Four M5 screws hold each motor of a drone to a plastic housing. Plastic creeps under a tight screw, and a loose motor would be lost in flight, so the clamping force needs another path.

- Each screw passes up through a plastic boss, 14 mm across and 7 mm high, into the aluminium motor base.
- The base lies flat on the boss's upper end. A washer 15 mm across and 1 mm thick lies under the screw's head at the lower end.
- The hole in the boss can be made to suit.
- Each screw is tightened to about 4 kN.
- The insert has to stay in the boss while the motor is fitted.
- Vibration, drizzle and fertiliser dust.
- 320,000 a year, sixteen to a drone.

A metal tube between washer and motor base takes over the screw's force as the plastic creeps. It is 7 mm long, the height of the boss. Were it the longer of the two, base and washer would not grip the plastic, and the housing would hang on the tubes' press fit alone. So it may only be the shorter, and by very little. The plastic round it has 0.785 × (14² − 9²) = 90 mm², and at about 6 GPa for glass-filled nylon it resists with 90 × 6000 / 7 = 77 kN per millimetre of squeeze. The 4 kN thus close a gap of 0.05 mm, and metal meets metal. When the plastic then creeps, the tube takes its share and shortens by less than 0.004 mm; the screw, stretched by about 0.012 mm, keeps over two thirds of its pull. So the tube is ground to between 6.98 and 7.0 mm, and the mould corrected until the boss measures between 7.0 and 7.03 mm.

The bore is 5.4 mm, free on an M5 screw. With 9 mm outside, the section is 0.785 × (9² − 5.4²) = 41 mm², and 4 kN gives about 98 MPa. That is safe in 304 stainless, which also resists fertiliser. It leaves 2.5 mm of plastic round it in the 14 mm boss.

The tube is pressed into a slightly tight hole, so it cannot fall out during assembly. A plain tube with square ends needs no turning: it is sawn from tube and ground on both ends, which suits 320,000 a year, and tumbled to remove the burrs. The 1.8 mm wall is not a stock size, so the tube is drawn to order; a year takes over 2.2 km of it.

CAD program (FreeCAD, mm):

```python
"""Motor sleeve. The motor's screw clamps this against the base, and not the nylon."""

import FreeCAD as App
import Part
from FreeCAD import Vector

MOTOR_BOSS, MOTOR_SLEEVE = (14, 7), (9, 5.4)  # diameter and height; diameter and bore


def sleeve(d, bore, z0, z1):
    base = Vector(0, 0, z0)
    tube = Part.makeCylinder(d / 2, z1 - z0, base)
    return tube.cut(Part.makeCylinder(bore / 2, z1 - z0, base))


result = sleeve(*MOTOR_SLEEVE, -MOTOR_BOSS[1], 0)
Part.show(result)
```
